In a thread grinding machine a bronze lead nut sits in the tail of the work spindle, and this cap must hold it there without end play while the table's force, up to 1,100 N, reverses at every stroke. Measured from the spindle's rear face, the nut's flange stands out 6 mm at 42 mm diameter, and the spindle has an external M45x1.5 thread 18 mm long; a set screw already keeps the nut from turning, and a 25.4 mm lead screw passes through its middle. The tail travels through a 60 mm bore and stops with its face as little as 11 mm short of the screw's holder. The operator changes the nut with hand tools, in oil; 40 caps a year.

A threaded cup clamps the nut's flange against the spindle, so the nut cannot shift when the force reverses. The floor is 4 mm thick, and 1,100 N shears it with only 1,100 / (π x 42 x 4) = 2 MPa. Its 30 mm hole clears the lead screw by 2.3 mm all round.

The thread takes hold of 14 mm of the spindle. It also runs 3 mm past the spindle's face, so the floor meets the flange before the thread ends.

The space around it sets the outside. At 56 mm diameter the cap passes the 60 mm bore with 2 mm all round, and it stands out 10 mm, which leaves at least 1 mm to the holder. Four blind 6.2 mm holes in the rim take a pin spanner and add nothing to the diameter; 2 mm of wall remains under them.

It is turned from C45, with bore and thread in one chucking, so the floor is square to the thread and presses evenly.

CAD program (build123d, mm):

```python
"""Nut cap."""

from math import cos, radians, sin
from build123d import *

ADD = Mode.ADD
CUT = Mode.SUBTRACT


def polar(r, angle, centre=(0, 0)):
    return centre[0] + r * cos(radians(angle)), centre[1] + r * sin(radians(angle))


def ring_of(d, count, start=0, centre=(0, 0)):
    return [polar(d / 2, start + 360 * k / count, centre) for k in range(count)]


def outline(plane, corners):
    """A polygon of (u, v) or (u, v, radius) corners."""
    with BuildSketch(plane) as sketch:
        Polygon(*[c[:2] for c in corners], align=None)
        for u, v, *radius in corners:
            if radius and radius[0]:
                fillet(sketch.vertices().sort_by_distance((u, v, 0))[0], radius[0])
    return sketch.sketch


def rod(start, way, length, d):
    return Solid.make_cylinder(d / 2, length, Plane(start, z_dir=way))


def turned(corners, mode=ADD, axis=Location()):
    """A solid of revolution from (radius, station) corners."""
    revolve(outline(Plane.XZ, corners).moved(axis), Axis.Z.located(axis), mode=mode)


def stepped(start, *steps, bore=0, edge=0.5, mode=ADD, axis=Location()):
    """A shaft or ring from (diameter, end) steps, with its two ends chamfered."""
    corners, z = [], start
    for d, end in steps:
        corners += [(d / 2, z), (d / 2, end)]
        z = end
    if edge:
        first, last = corners[0][0], corners[-1][0]
        corners = [(first - edge, start), (first, start + edge), *corners[1:-1], (last, z - edge), (last - edge, z)]
    turned([(bore / 2, start), *corners, (bore / 2, z)], mode, axis)


with BuildPart() as cap:
    stepped(-10, (56, 14), bore=30)
    stepped(-6, (43.4, -3), (45, 14), edge=0, mode=CUT)
    add([rod((*p, -4), (*p, 0), 5, 6.2) for p in ring_of(49, 4)], mode=CUT)  # for a pin spanner

result = cap.part
```
